On a drone's equipment tray a battery lies between two speed controllers. We need the wall that stands on each side of it, 400 a year. It keeps the battery off the warm controller and braces the two end stops.

Datum: middle of the battery, on the tray's top. Lengths run aft.

- Battery's side face: 17 from the centre line. A 1 mm thick strap runs down it into a slot in the tray, from −12 to +12.
- Speed controller: from 26 outward, 10.5 high with its fins; its cable tie reaches in to 25.
- End stops: 3 thick, middles at −55 and +54, crossing this wall. They are slotted from below to a height of 7.1.
- Tray: 2 thick plywood, slotted to suit, but already occupied near this wall from −39 to −29.
- The end stops pass on a tipping load of 280 N mm.

There are 7 mm between strap and cable tie. A 2 mm wall with its middle 20 mm from the centre line leaves 1 mm to the strap and 4 mm of air to the tie. It is 14 mm high, so it screens the whole controller with its fins and still leaves the upper half of the battery free to grip.

Each end stop drops into a slot 3.2 mm wide and 7 mm deep, cut from above. The wall runs on 4.5 mm past each stop, so there is wood on both sides of the slot to hold it upright. That makes it 121 mm long.

Four tabs, 8 mm wide, fix it to the tray. They sit at −47, −21, +21 and +46, clear of the strap's slot and of the occupied stretch. Laser-cut plywood gives slots and tabs in one cut, and glue does the rest. The upper corners are rounded to 3 mm.

The part in CadQuery (millimetres):

```python
"""Battery cheek. Ties both stops to the tray, and stands between the battery and a speed controller. Flat: x runs aft from the tip of the drone's nose, so the middle of the battery is at x = 87; y up from the tray's top."""

import cadquery as cq

GLUE = 0.1  # bond line
PLY_T = 2
BATTERY = (34, 105, 27)
BATTERY_Y = 87
BATTERY_PLAY = 1
STOP_T = 3
TAB_W = 8
STOP_YS = (BATTERY_Y - BATTERY[1] / 2 - BATTERY_PLAY - STOP_T / 2, BATTERY_Y + BATTERY[1] / 2 + STOP_T / 2)
CHEEK_H = 14
CHEEK_END = 4.5
CHEEK_TAB_YS = (40, 66, 108, 133)

front, rear = STOP_YS[0] - STOP_T / 2 - CHEEK_END, STOP_YS[1] + STOP_T / 2 + CHEEK_END
cheek = (
    cq.Workplane("XY")
    .moveTo((front + rear) / 2, CHEEK_H / 2)
    .rect(rear - front, CHEEK_H)
    .extrude(PLY_T / 2, both=True)
    .edges("|Z and >Y")
    .fillet(3)
)
tabs = (
    cq.Workplane("XY")
    .pushPoints([(y, -PLY_T / 2) for y in CHEEK_TAB_YS])
    .rect(TAB_W, PLY_T)
    .extrude(PLY_T / 2, both=True)
)
slots = (
    cq.Workplane("XY")
    .pushPoints([(y, CHEEK_H) for y in STOP_YS])
    .rect(STOP_T + 2 * GLUE, CHEEK_H)
    .extrude(PLY_T, both=True)
)

result = cheek.union(tabs).cut(slots)
```
